Inside a robot's elbow, a plug block and a cable clamp need a common support behind the elbow motor. The datum is that motor's axis, with y backward and z up; the motor is 80 mm square. The support stands square to that axis, and its front looks to the robot's left, where the motor's cover comes off. The casting offers two M5 threads at y = 53, z = ±20. The plug block, 46 × 96 mm, goes behind the support, centred at y = 89, z = 8, with M4 threads 32 mm above and below its centre. Its plugs, 10 mm square, stand in two columns 28 mm apart and 90 mm tall, and must be reached from the front. The clamp, also behind, is centred at y = 98, z = 105, with M5 inserts 22 mm above and below, and holds a harness that twists. Nothing may pass y = 130. It stays dry, and the yearly number is 400.

All the fixings lie in one plane, so a flat plate does the job: 4 mm S235, laser cut, tumbled so that no edge cuts a lead, and zinc plated.

Two slots of 14 × 94 mm let the plug columns through with 2 mm to spare on each side. The 14 mm web between them carries the block's two M4 screws. Outside the slots 8 mm of plate remains.

Toward the motor the plate ends in a tab at y = 45, 5 mm clear of the motor's side, with the two M5 holes. Upward it narrows to a tongue, 24 mm wide at its end, for the clamp. Block and clamp thus share one plate, so the leads between them keep their slack whatever the casting's tolerances. The rear edge is at y = 118, inside the limit.

CAD program (CadQuery, mm):

```python
"""Harness plate, drawn flat: x is the brief's y, y is its z, and the front looks along +z. The back, on z = 0, takes casting, block and clamp."""

import math
import cadquery as cq

ELBOW_RISE = 105  # from the elbow motor's axis up to the forearm's, on which the clamp is centred
CLEAR = {4: 4.5, 5: 5.5}


def arcs(corners):
    """For each corner: its arc's start and end."""
    spots = [cq.Vector(x, y) for x, y, _ in corners]
    out = []
    for before, p, after, (_, _, radius) in zip(spots[-1:] + spots, spots, spots[1:] + spots[:1], corners):
        a, b = (p - before).normalized(), (after - p).normalized()
        reach = radius * math.tan(a.getAngle(b) / 2)
        out.append((p - a * reach, p + b * reach))
    return out


HARNESS_PLATE_SCREWS = [(53, -20), (53, 20)]  # behind the motor
J4_CLAMP_PITCH = 44
ELBOW_CLAMP_AT = (98, ELBOW_RISE)
ELBOW_CLAMP_SCREWS = [(ELBOW_CLAMP_AT[0], ELBOW_CLAMP_AT[1] + v) for v in (J4_CLAMP_PITCH / 2, -J4_CLAMP_PITCH / 2)]
BLOCK_AT, PLUG_COLUMNS = (89, 8), (-14, 14)
BLOCK_SCREWS = [(BLOCK_AT[0], BLOCK_AT[1] + v) for v in (-32, 32)]

# x, y and corner radius
outline = [(45, -30, 4), (60, -48, 4), (118, -48, 6), (118, 64, 10), (110, 135, 6), (86, 135, 6), (60, 64, 10), (45, 30, 4)]
t = 4

rounds = arcs(outline)
profile = cq.Workplane("XY").moveTo(rounds[-1][1].x, rounds[-1][1].y)
for start, end in rounds:
    profile = profile.lineTo(start.x, start.y).tangentArcPoint((end.x, end.y), relative=False)
plate = profile.close().extrude(t)

windows = (
    cq.Workplane("XY")
    .pushPoints([(BLOCK_AT[0] + u, BLOCK_AT[1]) for u in PLUG_COLUMNS])
    .rect(14, 94)
    .extrude(t)
    .edges("|Z")
    .fillet(2)
)

result = (
    plate.cut(windows)
    .faces(">Z")
    .workplane(origin=(0, 0, 0))
    .pushPoints(HARNESS_PLATE_SCREWS + ELBOW_CLAMP_SCREWS)
    .hole(CLEAR[5])
    .faces(">Z")
    .workplane(origin=(0, 0, 0))
    .pushPoints(BLOCK_SCREWS)
    .hole(CLEAR[4])
)
```
